- Stops the 8 mm push rod of a sealant gun from creeping back, and frees it when the thumb presses.
- Datum: the rod's axis. The plate rocks on the front of a fixed cross bar, 7 mm across and 20 mm long, centred 16 mm above the axis. A lug 7 mm wide carries the bar's middle from the front; its underside is 12 mm above the axis.
- A spring round the rod, 12 mm outside, pushes the plate back with 10 to 12 N.
- A frame nub, 16.5 to 20 mm below the axis and set to suit the plate, stops it square to the rod.
- The thumb pushes forward from behind, below the rod. The handle's spur begins about 50 mm below the axis.
- The rod pushes back with up to 3,000 N and may be oily (friction 0.10). It must slip through forwards.
- 50,000 a year, used outdoors.

The bar takes the thrust 15.6 mm off the rod's axis. I use a 3 mm plate and countersink its hole from behind to leave a 2 mm land. The tilted plate grips at two edges, √(2² + 8.3² − 8²) = 3.0 mm apart along the rod, so it locks at 3.0 / 31.2 = 0.096, only just under 0.10. A hole of 8.35 mm would use up that margin, so 8.3 mm is the hole's upper limit. The 8.3 mm hole bites at 6.9 degrees and clears the rod when the plate stands square.

Just above the hole, 3,000 N × 11.4 mm on a section of 26 × 3 mm gives 880 MPa. I therefore choose 42CrMo4 hardened to 50 HRC and coated with zinc flake, since electroplating could make it brittle. Peaks beside the hole may reach yield and are to be tested.

A slot 8.6 mm wide makes the top a fork that passes the lug and bears on the bar at both sides. Below, a 21 mm thumb pad is bent back by 17 degrees. The thumb acts about 50 mm from the bar and the spring 15.6 mm, so an unloaded rod is freed with 3 to 4 N. A progressive die makes the outline and the one bend.

The part in CadQuery (millimetres):

```python
"""Release plate. Its hole is countersunk from behind, and its front edge stays sharp"""

import cadquery as cq

RELEASE_T, RELEASE_W, FORK_TOP, FORK_R = 3, 26, 20, 1.5
THUMB_AT, THUMB_L, THUMB_ANGLE, THUMB_R = 21.5, 21, 17, 6
LAND = 2
RELEASE_HOLE = 8.3
FORK_W = 8.6
FORK_ROOT = 11
RELEASE_SINK_D = RELEASE_HOLE + 2 * (RELEASE_T - LAND)

side, fork = RELEASE_W / 2, FORK_W / 2

slot = (
    cq.Workplane("XY", origin=(0, FORK_ROOT, 0))
    .box(FORK_W, FORK_TOP - FORK_ROOT, RELEASE_T, centered=(True, False, False))
)
plate = (
    cq.Workplane("XY", origin=(0, -THUMB_AT, 0))
    .box(RELEASE_W, THUMB_AT + FORK_TOP, RELEASE_T, centered=(True, False, False))
    .edges("|Z and >Y")
    .fillet(2 * FORK_R)
    .cut(slot)
    .edges("|Z")
    .filter(lambda e: abs(e.Center().x) < (side + fork) / 2)
    .fillet(FORK_R)
    .faces(">Z")
    .workplane(origin=(0, 0, 0))
    .cskHole(RELEASE_HOLE, RELEASE_SINK_D, 90)
)

bend_z = RELEASE_T + THUMB_R
bend = (
    cq.Workplane("XZ", origin=(0, -THUMB_AT, 0))
    .center(0, RELEASE_T / 2)
    .rect(RELEASE_W, RELEASE_T)
    .revolve(THUMB_ANGLE, (0, bend_z - RELEASE_T / 2), (-1, bend_z - RELEASE_T / 2))
)

pad = (
    cq.Workplane("XY", origin=(0, -THUMB_AT - THUMB_L, 0))
    .box(RELEASE_W, THUMB_L, RELEASE_T, centered=(True, False, False))
    .edges("|Z and <Y")
    .fillet(side - 1)
    .rotate((0, -THUMB_AT, bend_z), (-1, -THUMB_AT, bend_z), THUMB_ANGLE)
)

result = plate.union(bend).union(pad)
```
